A pool skimmer sweeps leaves in with a soft paddle roller at 60 rpm. This shaft carries the paddle and is driven at one end. Positions run along the axis from the paddle's middle, in mm.

- Paddle: 240 long, pushed on from one end; its hexagonal bore is 6.9 across flats and must not slip.
- Plain bearings: bore 6.15, width 7, centred at -125.5 and +125.5. They must also locate the shaft endways, with about 0.5 of play at each side.
- Gear: teeth from 132.5 to 138.5, D-shaped bore 6.15 and 5.35 over the flat, from 129.8 to 135.5. An M2.5 x 8 screw holds it, with its head seated at 137.5.
- Torque 0.1 N m, 0.2 N m in a jam; tooth force then 17 N.
- Wetted by chlorinated water; 20,000 a year.

The paddle's bore asks for a hexagon, so the shaft starts as 7 mm hexagon bar of 316. The paddle grips it 0.1 mm tight, and no key is needed. A lathe turns a journal of 5.96 mm on each end.

The hexagon is 243 mm long. Its ends stand 0.5 mm short of the bearings and serve as thrust shoulders, so no rings or washers are needed.

The idle journal is 8 mm long and just passes its bearing. The driven one is 14 mm long and carries a milled flat, 6 mm long and 5.2 over the flat, for the gear. Its end is tapped M2.5, 7 mm deep.

Strength doesn't set the diameter. The tooth force acts 10 mm outside the bearing's middle: 17 x 10 / 20.8 mm³ = 8 MPa. The size comes from the bar and from the room that the tapped hole needs.

The part in build123d (millimetres):

```python
"""Roller shaft."""

import math
from build123d import *

DRAFT = 1  # degrees on walls
RIB_DRAFT = 0.6  # degrees on ribs, bosses and bores
AXLE_D, AXLE_HEX, HEX_L, AXLE_ENDS, AXLE_FLAT = 6, 7, 243, (8, 14), (5.2, 6)
AXLE_PLAY = 0.04
AXLE_CHAMFER = 0.5
END_THREAD, END_SINK = (2.5, 7, 9.5), 2.7  # M2.5 in a shaft's end: diameter, depth of thread and of hole; its countersink


def lean(height, degrees=DRAFT):
    return abs(height) * math.tan(math.radians(degrees))


def block(x0, x1, y0, y1, z0, z1):
    return Solid.make_box(abs(x1 - x0), abs(y1 - y0), abs(z1 - z0), Plane((min(x0, x1), min(y0, y1), min(z0, z1))))


def pins(places, d, root, tip, draft=RIB_DRAFT):
    """Round bosses or holes along z: d across at the tip, and wider at the root by their draft."""
    planes = [Plane((x, y, root), x_dir=(1, 0, 0), z_dir=(0, 0, math.copysign(1, tip - root))) for x, y in places]
    if not draft:
        return [Solid.make_cylinder(d / 2, abs(tip - root), plane) for plane in planes]
    return [Solid.make_cone(d / 2 + lean(tip - root, draft), d / 2, abs(tip - root), plane) for plane in planes]


def pin(d, root, tip, draft=RIB_DRAFT):
    return pins([(0, 0)], d, root, tip, draft)[0]


def tapped_end(end):
    """The tapped and countersunk hole in a shaft that ends at this z."""
    thread, deep, hole = END_THREAD
    return [pin(thread, end, end - deep, 0), pin(thread - 0.45, end, end - hole, 0), pin(END_SINK - 1, end, end - 0.5, 45)]


half, (idle, driven), (flat, length) = HEX_L / 2, AXLE_ENDS, AXLE_FLAT
with BuildPart() as shaft:
    add(pin(AXLE_D - AXLE_PLAY, -half - idle, half + driven, 0))
    chamfer(shaft.edges().filter_by(GeomType.CIRCLE), AXLE_CHAMFER)
    with BuildSketch():
        RegularPolygon(AXLE_HEX / 2, 6, major_radius=False)
    extrude(amount=half, both=True)
    add([block(-AXLE_D, AXLE_D, flat - AXLE_D / 2, AXLE_D, half + driven - length, half + driven), *tapped_end(half + driven)], mode=Mode.SUBTRACT)

result = shaft.part
```
